A push hose, 20 mm outside and 14 inside, wire-braided polyurethane, ends in the socket of a milling head. I need the outer piece that grips its end; a grooved stem, 14.6 mm across, already supports the bore for 24.5 mm. Measure from the socket's inner end of your piece, which bears on the stem's flange.

The socket has a 23 mm bore and reaches to 38.5 mm. An O-ring of 1.5 mm cord lies in the socket's wall at 2 to 4 mm and must seal on your piece. Three M4 screws come in radially at 27.5 mm, 120 degrees apart, and must pass on 200 N of push or pull and 10 N m of twist. The hose works in dirty water. 120 a year.

The piece must grip the hose and yet stay round at the O-ring, so I crimp only its middle, from 7 to 23 mm. It is turned from 304 tube, which is ductile enough to crimp and resists the water.

As turned it is 22.95 mm outside with a 20.2 mm bore, so it slides over the hose. The crimp closes the bore to 18.8 mm and bites 0.6 mm into the hose. Three grooves, 2 mm wide, leave teeth that hold against pull. The section keeps its area, so the outside shrinks there to 21.7 mm.

The screws enter three 4.1 mm holes beyond the crimp. The twist puts 10 / (3 x 0.0115) = 290 N on each, about 53 MPa of bearing pressure on the 1.4 mm wall. The length of 38.5 mm fills the socket.

The model, in OpenSCAD:

```openscad
// Hose fitting.

$fn = 96;

HOSE_D = 20;
HOSE_BORE = 14;
RING_L = 24;
CRIMP = 0.2;
CONE_L = 18;
CONE_SOCKET = 40;
CONE_END = RING_L + CONE_L;
STEM_Z = CONE_END - CONE_SOCKET;
HOSE_STEM_FLANGE = 1.5;
FITTING_D = 23;
FITTING_BORE = HOSE_D + 0.2;
FITTING_Z = STEM_Z + HOSE_STEM_FLANGE;
FITTING_CRIMP = [7, 23];
HOSE_SCREW_Z = 31;
FITTING_L = CONE_END - FITTING_Z;
FITTING_BITE = HOSE_D - CRIMP * (HOSE_D - HOSE_BORE);
HOSE_SCREWS = [30, 150, 270];
HOSE_SCREW_D = 4.1;
HOSE_SCREW_DEPTH = 3;
FITTING_GROOVES = [9, 14, 19];
FITTING_ROOT = FITTING_BORE + 0.8;
shell = FITTING_D - 0.05;

// Four corners of a turned groove, as [diameter, z].
function groove(d, root, start, width) =
    [[d, start], [root, start], [root, start + width], [d, start + width]];

// What a diameter of a ring becomes when its bore is opened or closed, and its section stays.
function swaged(d, bore, new_bore) =
    round(100 * sqrt(pow(d, 2) - pow(bore, 2) + pow(new_bore, 2))) / 100;

function closed(d) = swaged(d, FITTING_BORE, FITTING_BITE);

function reversed(points) = [for (i = [len(points) - 1 : -1 : 0]) points[i]];

// Outlines as [diameter, z], with the chamfers at both ends.
FITTING_OUT = [
    [shell - 2 * 0.6, 0],
    [shell, 0.6],
    [shell, FITTING_CRIMP[0] - 1],
    [closed(shell), FITTING_CRIMP[0]],
    [closed(shell), FITTING_CRIMP[1]],
    [shell, FITTING_CRIMP[1] + 1],
    [shell, FITTING_L - 0.3],
    [shell - 2 * 0.3, FITTING_L]
];
FITTING_IN = concat(
    [
        [FITTING_BORE + 2 * 0.2, 0],
        [FITTING_BORE, 0.2],
        [FITTING_BORE, FITTING_CRIMP[0] - 1],
        [FITTING_BITE, FITTING_CRIMP[0]]
    ],
    [
        for (z = FITTING_GROOVES)
            for (p = groove(closed(FITTING_BORE), closed(FITTING_ROOT), z, 2)) p
    ],
    [
        [FITTING_BITE, FITTING_CRIMP[1]],
        [FITTING_BORE, FITTING_CRIMP[1] + 1],
        [FITTING_BORE, FITTING_L - 0.6],
        [FITTING_BORE + 2 * 0.6, FITTING_L]
    ]
);

// The face that is revolved about z: between an outside and a bore.
module half_section(outside, inside) {
    polygon([for (p = concat(outside, reversed(inside))) [p[0] / 2, p[1]]]);
}

// The screw holes; threads are plain, at the major diameter.
module fitting_holes() {
    for (a = HOSE_SCREWS)
        rotate([0, 0, a])
            translate([FITTING_D / 2, 0, HOSE_SCREW_Z - FITTING_Z])
                rotate([0, -90, 0])
                    cylinder(d = HOSE_SCREW_D, h = HOSE_SCREW_DEPTH);
}

difference() {
    rotate_extrude()
        half_section(FITTING_OUT, FITTING_IN);
    fitting_holes();
}
```
